The cylinder's air ports are M5, but the customer's hoses end in G1/8 male fittings. This piece joins the two, once at each port.

- Port: M5 in a flat face, threaded 8 mm deep.
- Seal: a flat ring, 4.92 mm inside, 8 mm outside and 0.5 mm thick, which must not fall off before fitting.
- Fitting: G1/8, threaded at least 7.4 mm deep from the mouth.
- Air at up to 10 bar, through a passage no narrower than 2 mm.
- Tightened to 1 N m with a common spanner.
- Ends no more than 15 mm from the port's face.
- 3,000 a year.

Brass C360 cuts cleanly and comes as hexagon bar, so the spanner faces cost no milling. The piece is turned from 14 mm bar and nickel plated.

The G1/8 thread is 7.5 mm deep from the mouth and runs out into a 9.9 mm relief. It reaches down inside the hexagon, which keeps the body to 10.5 mm, or 11 mm off the face with the ring. Around the thread, the 13.5 mm sleeve leaves 1.9 mm of wall.

The stud is 7 mm long and enters the port by 6.5 mm. At its root a 3.9 mm relief lets the thread run out and gives the ring room behind the thread. This neck, with the 2 mm air bore in it, is the weakest section: 1 N m twists it at about 92 MPa. That is why the torque is limited.

The ring stays captive only if its 4.92 mm hole is smaller than the thread. An ordinary M5 thread (6g) measures anything from 4.83 to 4.98 mm over its crests, so many pieces would drop their ring. The crests are therefore held to 4.95 to 4.98 mm after plating, which is at least 0.03 mm more than the hole. The model has them at the middle, 4.965 mm.

The model, in CadQuery:

```python
"""Port adapter. Its sealing face lies on z = 0."""

from math import cos, radians
import cadquery as cq

LEAD = 0.4  # bevel round the sleeve's end
STUD_D = 4.965  # over the M5 thread's crests; 4.95 to 4.98 after plating keeps the ring captive
G18 = (9.728, 0.907, 8.8)  # G1/8, ISO 228
AIR_D = 2
RELIEF_D, RELIEF_W = 3.9, 1.2  # M5 thread relief
ADAPTER_AF = 14
ADAPTER_CORNERS = ADAPTER_AF / cos(radians(30)) + 0.1  # the bevels run out just past the corners
ADAPTER_HEX_H = 3.7
ADAPTER_BEVEL = 0.5
ADAPTER_D = 13.5
ADAPTER_L = 10.5
ADAPTER_STUD = 7
ADAPTER_THREAD_L = 7.5  # full thread; ISO 16030 asks for 7.4
ADAPTER_RELIEF_D, ADAPTER_DRILL = 9.9, 9  # the thread runs out into this relief
ADAPTER_MOUTH = 10.2


def turned(*outline):
    """A body of revolution about z from (diameter, z) corners."""
    return (
        cq.Workplane("XZ")
        .polyline([(d / 2, z) for d, z in outline])
        .close()
        .revolve(360, (0, 0, 0), (0, 1, 0))
    )


def stepped_hole(*steps, lead):
    """The room of a hole that runs from z = 0 down through (diameter, depth) steps, with a lead-in."""
    outline, top = [(0, 0), (steps[0][0] + 2 * lead, 0)], lead
    for d, depth in steps:
        outline += [(d, -top), (d, -depth)]
        top = depth
    return turned(*outline, (0, -top))


corners, bevel = ADAPTER_CORNERS, ADAPTER_BEVEL
body = turned(
    (0, -ADAPTER_STUD),
    (RELIEF_D, -ADAPTER_STUD),
    (STUD_D, (STUD_D - RELIEF_D) / 2 - ADAPTER_STUD),
    (STUD_D, -RELIEF_W),
    (RELIEF_D, -RELIEF_W),
    (RELIEF_D, 0),
    (ADAPTER_D, 0),
    (corners, bevel),
    (corners, ADAPTER_HEX_H - bevel),
    (ADAPTER_D, ADAPTER_HEX_H),
    (ADAPTER_D, ADAPTER_L - LEAD),
    (ADAPTER_D - 2 * LEAD, ADAPTER_L),
    (0, ADAPTER_L),
)
bore = stepped_hole(
    (G18[0], ADAPTER_THREAD_L),
    (ADAPTER_RELIEF_D, ADAPTER_DRILL),
    (AIR_D, ADAPTER_L + ADAPTER_STUD),
    lead=(ADAPTER_MOUTH - G18[0]) / 2,
).translate((0, 0, ADAPTER_L))

adapter = (
    cq.Workplane("XY")
    .workplane(offset=-ADAPTER_STUD)
    .polygon(6, ADAPTER_AF / cos(radians(30)))
    .extrude(ADAPTER_STUD + ADAPTER_L)
    .intersect(body)
    .cut(bore)
)

result = adapter
```
